- Body of a robot's wrist. It tilts in the forearm's fork and holds the motor that rolls the tool.
- Datum: tilt axis (y); x toward the tool.
- Fork: inner faces at y ±18, back wall 55 mm from the axis.
- Roll actuator, along x: 29.4 mm across, 86 mm long, front face at x 39.5; 17 mm pilot and four M3 on a 24 mm circle.
- Tilt hubs, one on each side: 45 mm spigots seating at y ±16, four M3 at 17 mm radius, 20° either side of the vertical. On one side two 3 mm dowels at the same radius, straight up and down.
- Actuator's socket: x −11, on the side without dowels.
- Small plates close the rear and a 12 mm opening on top.
- Peak torques: tilt 15 N m, roll 4.8 N m.
- 600 a year.

The fork leaves 36 mm and the actuator needs 30, so the walls beside it are thin and must be accurate. I mill the housing from 6061 plate, 34 mm thick, which runs 1 mm clear of the fork on each side.

A 30 mm bore from the rear takes the actuator and stops at a 4 mm nose wall, where the pilot and four screws hold it. Beside the bore 2 mm of wall remains, and 1 mm under the hubs' seats. No thread would hold there, so the hubs' screws sit above and below the bore, where the metal is deep.

Round the tilt axis the body is a drum of 41 mm radius, cut flat on top at 38 mm for its plate. The nose and tail are 36 mm high. The tail's corners stay inside the fork's 55 mm.

Each dowel takes 15 / (2 × 0.017) = 441 N at the peak.

The part in build123d (millimetres):

```python
"""Wrist housing."""

import math
from build123d import *

NEAR, FAR = -1, 1
SIDES = (NEAR, FAR)
PITCH = {2: 0.4, 2.5: 0.45, 3: 0.5, 4: 0.7, 5: 0.8, 6: 1, 8: 1.25}
CLEARANCE = {2: 2.4, 2.5: 2.9, 3: 3.4, 4: 4.5, 5: 5.5, 6: 6.6, 8: 9, 10: 11}
BEARINGS = {  # bore, outside, width
    "684": (4, 9, 4), "686": (6, 13, 5), "696": (6, 15, 5), "6805": (25, 37, 7), "6806": (30, 42, 7), "6809": (45, 58, 7),
    "6812": (60, 78, 10), "6900": (10, 22, 6), "6901": (12, 24, 6), "3001": (12, 28, 12), "71914": (70, 100, 16),
}
THREAD_DEPTH = {  # of the blind holes
    "panel": 7.5, "base cover": 6.5, "waist": 11.5, "waist end": 11.2, "cap": 11.5, "shoulder cover": 8.2, "hub": 9.1, "crank shaft end": 10, "crank shaft flange": 6.3,
    "elbow cover": 8, "wrist cap": 7.5, "wrist hub": 6.6, "rear plate": 6.2, "top plate": 4.7, "finger": 7, "clip": 6.5, "strap": 7.5,
    "clamp ring": 10, "motor adapter": 8, "stop pad": 12, "guard": 7.3, "link bush": 11,
}


def circle_of(diameter, count, start=0):
    """Points of a bolt circle."""
    return [polar(diameter / 2, start + 360 * k / count) for k in range(count)]


def polar(radius, angle):
    return (radius * math.cos(math.radians(angle)), radius * math.sin(math.radians(angle)))


def grid(xs, ys):
    return [(x, y) for x in xs for y in ys]


GEARHEAD_D = 30
GEARHEAD_PILOT = 17
GEARHEAD_HOLES = circle_of(24, 4, 45)
ROLL_SOCKET_X = -11
WRIST_Y, WRIST_R, WRIST_TOP, WRIST_REAR = 17, 41, 38, -47
NOSE_X, NOSE_Z, NOSE_WALL, NOSE_ROUND = 43.5, 18, 4, 5
TOP_OPENING = 12
TOP_PLATE_HOLES = grid((-10.5, 10.5), (-10.5, 10.5))
REAR_PLATE_HOLES = grid((-12.7, 12.7), (-13.7, 13.7))
WRIST_HUB_Y = 16
WRIST_CABLE_D = 16
WRIST_HUB_HOLES, WRIST_HUB_DOWELS, WRIST_HUB_DOWEL = [polar(17, a) for a in (70, 110, 250, 290)], circle_of(34, 2, 90), (3, 12)
FLIP = Rot(180, 0, 0)


def across(side, y, x=0, z=0):
    """A place on one side of a link, with its z pointing outward."""
    return Pos(x, side * y, z) * Rot(-90 * side, 0, 0)


def along(x, y=0, z=0):
    """A place with its z along the link; its x and y are the link's y and z."""
    return Location(Plane(origin=(x, y, z), x_dir=(0, 1, 0), z_dir=(1, 0, 0)))


def spread(place, points, z=0):
    return [place * Pos(x, y, z) for x, y in points]


def outline(points):
    """Corners (r, z) of a turned section; a third number chamfers its corner."""
    corners = []
    for k, point in enumerate(points):
        for r, z, *_ in (points[k - 1], points[(k + 1) % len(points)]) if len(point) > 2 else ():
            step = point[2] / math.hypot(r - point[0], z - point[1])
            corners.append((point[0] + (r - point[0]) * step, point[1] + (z - point[1]) * step))
        if len(point) == 2:
            corners.append(point)
    return corners


class Turned(BasePartObject):
    """A section revolved about z."""

    def __init__(self, points, mode=Mode.ADD):
        section = Face(Wire.make_polygon([(r, 0, z) for r, z in outline(points)]))
        super().__init__(Solid.revolve(section, 360, Axis.Z), mode=mode)


class Drilled(Turned):
    """A hole from z = 0 down, with a counterbore (diameter, depth), a countersink's diameter, or a lead-in chamfer."""

    def __init__(self, diameter, depth, counterbore=None, countersink=None, lead=0.0, above=0.0):
        r, step = diameter / 2, []
        if counterbore:
            step, r = [(r, -counterbore[1]), (counterbore[0] / 2, -counterbore[1])], counterbore[0] / 2
        lead = countersink / 2 - r if countersink else lead
        mouth = [(r, -lead), (r + lead, 0)] if lead else [(r, above)]
        super().__init__([(0, -depth), (diameter / 2, -depth), *step, *mouth, (0, above)], Mode.SUBTRACT)


class Tapped(Turned):
    """A blind thread from z = 0 down, with its core hole two pitches deeper."""

    def __init__(self, size, depth, above=0.0):
        core, floor = (size - PITCH[size]) / 2, depth + 2 * PITCH[size]
        super().__init__([(0, -floor - 0.6 * core), (core, -floor), (core, -depth), (size / 2, -depth), (size / 2, above), (0, above)], Mode.SUBTRACT)


class Reamed(Turned):
    """A blind dowel hole from z = 0 down, with the drill's hole below it."""

    def __init__(self, diameter, depth):
        core = round(diameter - 0.2, 1) / 2
        super().__init__([(0, -depth - 0.6 - 0.6 * core), (core, -depth - 0.6), (core, -depth), (diameter / 2, -depth), (diameter / 2, 0), (0, 0)], Mode.SUBTRACT)


def wrist_outline():
    with BuildSketch() as sketch:
        Circle(WRIST_R)
        with Locations((WRIST_REAR, 0)):  # the nose, and the tail round the roll motor
            Rectangle(NOSE_X - WRIST_REAR, 2 * NOSE_Z, align=(Align.MIN, Align.CENTER))
        fillet([v for v in sketch.vertices() if abs(abs(v.Y) - NOSE_Z) < 0.01 and abs(v.X) < WRIST_R], NOSE_ROUND + 0.5)
        split(bisect_by=Plane.XZ.offset(-WRIST_TOP))
    return sketch.sketch


with BuildPart() as part:
    extrude(Plane.XZ * wrist_outline(), amount=WRIST_Y, both=True)
    with Locations(along(NOSE_X)):
        Drilled(GEARHEAD_PILOT, NOSE_WALL)
        with Locations(*GEARHEAD_HOLES):
            Drilled(CLEARANCE[3], NOSE_WALL)
    with Locations(along(WRIST_REAR) * FLIP):
        Drilled(GEARHEAD_D, NOSE_X - NOSE_WALL - WRIST_REAR)
        with Locations(*REAR_PLATE_HOLES):
            Tapped(2.5, THREAD_DEPTH["rear plate"])
    with Locations((0, 0, WRIST_TOP)):
        Drilled(TOP_OPENING, WRIST_TOP - GEARHEAD_D / 2 + 3)
        with Locations(*TOP_PLATE_HOLES):
            Tapped(2, THREAD_DEPTH["top plate"])
    for side in SIDES:
        with Locations(across(side, WRIST_Y)):
            Drilled(BEARINGS["6809"][0], WRIST_Y - WRIST_HUB_Y)
        with Locations(*spread(across(side, WRIST_HUB_Y), WRIST_HUB_HOLES)):
            Tapped(3, THREAD_DEPTH["wrist hub"])
    with Locations(*spread(across(NEAR, WRIST_HUB_Y), WRIST_HUB_DOWELS)):
        Reamed(WRIST_HUB_DOWEL[0], WRIST_HUB_DOWEL[1] / 2 - 0.5)
    with Locations(across(FAR, WRIST_HUB_Y, ROLL_SOCKET_X)):
        Drilled(WRIST_CABLE_D, WRIST_HUB_Y / 2)

result = part.part
```
